- Four keys of a hand-held blind remote, to be laid in by hand in one go.
- Datum: the remote's middle, z from its back plane.
- Openings in the front shell: 16.1 x 9.5 mm, round-ended, at x 0, y ±7.15 and ±21.45. The shell's wall lies between z 11 and z 13; keys end flush with it.
- Switches: one under the middle of each opening, plunger 2 mm across, top at z 9.1, 0.25 mm travel, 2.6 N.
- Board's face: z 7.6. Two screws at (12.6, ±11) hold the board to the front shell; at the pegs, two posts of the back shell stand behind it.
- Two shell pegs, 2 mm across, at (-12.2, ±11), run from the wall through the board.
- Keys must return by themselves and not rattle. Total force about 3 N.
- 50,000 remotes a year.

Four loose caps would mean four things to place and to drop, so I join them in one ABS moulding. Each cap hangs on an arm from a common spine on the left, and the arm acts as its spring.

The arms are 3 mm wide and 1 mm thick, with 4.55 mm free between spine and cap. With a stiff spine, pressing the middle by 0.25 mm would take about 0.3 N on top of the switch's 2.6. The spine twists too, so it is nearer 0.2 N at the two inner keys and 0.1 N at the outer ones, 2.7 to 2.8 N in all. Only the switch stops the key.

Caps are 15.7 x 9.1 mm, which leaves 0.2 mm all round in the openings. They are hollow, with 1.1 mm side walls, so the face doesn't sink as a solid cap's would; a 2.2 mm stem in the middle just meets the plunger. That stem is thicker than the 1.6 mm face above it and can leave a sink mark there. Before the mould is cut, it should become a cross of two 0.9 mm ribs, still 2.2 mm across.

Two eyes on the spine slip over the pegs with a 2.15 mm bore. They are 3.4 mm tall, exactly the space between wall and board, so the board, with the back shell's posts behind it, clamps the strip once the back is screwed on, and no other fixing is needed.

The part in FreeCAD (millimetres):

```python
"""Remote keys."""

import FreeCAD as App
import Part
from FreeCAD import Vector
from math import radians, tan

WALL = 2
DRAFT = 1
INSIDE_R = 0.5
KEY_WALL, KEY_EDGE_R = 1.1, 0.3  # the caps lie flush with the face
ARM_W, ARM_T, ARM_ROOT_X, SPINE_W, SPINE_T, STEM_D = 3, 1, -12.4, 2, 1.6, 2.2
EYE_X = -12.2
PEG_HOLE = 2.15
EYE_D = 4.2
SWITCH_H = 1.5
REMOTE_KEY_W = 15.7
REMOTE_KEY_H = 9.1
REMOTE_KEY_PITCH = 14.3
REMOTE_KEY_YS = [(1.5 - k) * REMOTE_KEY_PITCH for k in range(4)]
REMOTE_T = 13
REMOTE_CEILING = REMOTE_T - WALL
REMOTE_BOARD_Z = 6.6
REMOTE_BOARD_T = 1
REMOTE_BOARD_TOP = REMOTE_BOARD_Z + REMOTE_BOARD_T
REMOTE_PEG_Y = 11
REMOTE_PEGS = [(EYE_X, end * REMOTE_PEG_Y) for end in (1, -1)]


def span(x0, x1, y0, y1, z0, z1, r=0.0):
    """A block between its faces, with upright corners of radius r."""
    block = Part.makeBox(x1 - x0, y1 - y0, z1 - z0, Vector(x0, y0, z0))
    if r:
        block = block.makeFillet(r, [e for e in block.Edges if e.BoundBox.ZLength > (z1 - z0) / 2])
    return block


def drafted(w, h, z0, z1, angle=DRAFT):
    """A round-ended oblong from z0 up to z1, narrowing by the draft angle on its way."""
    x = (w - h) / 2
    r0 = h / 2
    r1 = r0 - (z1 - z0) * tan(radians(angle))
    section = Part.makePolygon([
        Vector(-x, -r0, z0),
        Vector(-x, r0, z0),
        Vector(-x, r1, z1),
        Vector(-x, -r1, z1),
        Vector(-x, -r0, z0),
    ])
    middle = Part.Face(section).extrude(Vector(2 * x, 0, 0))
    ends = []
    for end in (1, -1):
        half = Part.makeCone(r0, r1, z1 - z0, Vector(0, 0, z0), Vector(0, 0, 1), 180)
        half.rotate(Vector(0, 0, 0), Vector(0, 0, 1), -90 * end)
        half.translate(Vector(end * x, 0, 0))
        ends.append(half)
    return middle.fuse(ends).removeSplitter()


def peg(d, z0, z1, angle=0.0, at=(0, 0)):
    """A round boss or core pin, d across at z0 and narrowing toward z1."""
    base = Vector(at[0], at[1], z0)
    way = Vector(0, 0, 1 if z1 > z0 else -1)
    height = abs(z1 - z0)
    if angle:
        return Part.makeCone(d / 2, d / 2 - height * tan(radians(angle)), height, base, way)
    return Part.makeCylinder(d / 2, height, base, way)


def tub(w, h, z0, z1, angle, radius):
    """A drafted body whose far edge is rounded."""
    body = drafted(w, h, z0, z1, angle)
    return body.makeFillet(radius, [e for e in body.Edges if abs(e.CenterOfMass.z - z1) < 1e-4])


ys = REMOTE_KEY_YS
pegs = REMOTE_PEGS
ceiling = REMOTE_CEILING
top = REMOTE_T
board = REMOTE_BOARD_TOP

base = ceiling - SPINE_T
spine = span(ARM_ROOT_X - SPINE_W, ARM_ROOT_X, ys[-1] - ARM_W / 2 - 1, ys[0] + ARM_W / 2 + 1, base, ceiling, INSIDE_R)

arm = span(ARM_ROOT_X - SPINE_W / 2, 0, -ARM_W / 2, ARM_W / 2, base, base + ARM_T)
cap = tub(REMOTE_KEY_W, REMOTE_KEY_H, base, top, DRAFT, KEY_EDGE_R)
hollow = drafted(REMOTE_KEY_W - 2 * KEY_WALL, REMOTE_KEY_H - 2 * KEY_WALL, base, top - SPINE_T)
stem = peg(STEM_D, top - SPINE_T, board + SWITCH_H, DRAFT)
key = arm.fuse(cap).cut(hollow).fuse(stem).removeSplitter()

features = [key.translated(Vector(0, y, 0)) for y in ys]
for at in pegs:
    features += [peg(EYE_D, base, board, DRAFT, at), peg(EYE_D, base, ceiling, at=at)]
strip = spine.fuse(features).removeSplitter()
for at in pegs:
    strip = strip.cut(peg(PEG_HOLE, board, ceiling, at=at))

result = strip.removeSplitter()
Part.show(result)
```
